A sliding pin locks the swinging front axle of a model car. This piece steadies the pin close behind the plate that it enters. Datum: the pin's axis, and the rear face of that plate; distances run backward.

The pin is 3.9 mm in diameter and slides 10 mm. It runs in a bought PTFE-lined bush, 4 mm bore, 5.5 mm outside and 4 mm long, which this piece must hold. A 5 mm rod of the swinging axle passes below, between 0 and 5 mm back. The piece stands on a crosswise stainless rod of 5 mm diameter, whose centre is 8.5 mm back and 6.47 mm below the pin's axis.

The pin pushes sideways on this piece with up to 95 N. A second guide further back must line up with this one. Grit and damp are normal. One is needed.

The pin should be held as near the plate as possible, but the swinging rod fills the first 5 mm. I start the guide 6 mm back, which leaves 1 mm to the rod, and make it 4.5 mm long, so it takes the whole 4 mm bush.

It is a slice of bright stainless 304 bar, 7.94 mm in diameter. That size just rests on the crosswise rod: 6.47 less 2.5 is 3.97 mm, the bar's radius. Round the 5.5 mm seat it leaves 1.2 mm of wall. The bush sees 95/(4 x 4) = 5.9 MPa, which is light for a PTFE lining.

The slice is sawn, faced and drilled, then welded on with a mandrel through both guides. Only after that is the seat reamed, in line with the rear guide, since welding would pull a finished bore out of true. The bush is pressed in last.

The model, in CadQuery:

```python
"""Nose guide. The pin's axis is z, which points forward to the plate; z = 0 is the guide's rear end, 10.5 mm behind the plate's rear face."""

import cadquery as cq

BREAK = 0.2  # this piece's edge break
NOSE_GUIDE_D = 7.938
NOSE_GUIDE_Y = (32, 36.5)  # its ends, measured back from the car's front axle; the plate's rear face is at 26
GUIDE_BUSH = (4, 5.5, 4)  # its PTFE-lined bush: bore, outside and length

NOSE_GUIDE_L = NOSE_GUIDE_Y[1] - NOSE_GUIDE_Y[0]

body = (
    cq.Workplane("XY")
    .circle(NOSE_GUIDE_D / 2)
    .circle(GUIDE_BUSH[1] / 2)
    .extrude(NOSE_GUIDE_L)
    .edges("%CIRCLE")
    .chamfer(BREAK)
)

result = body
```
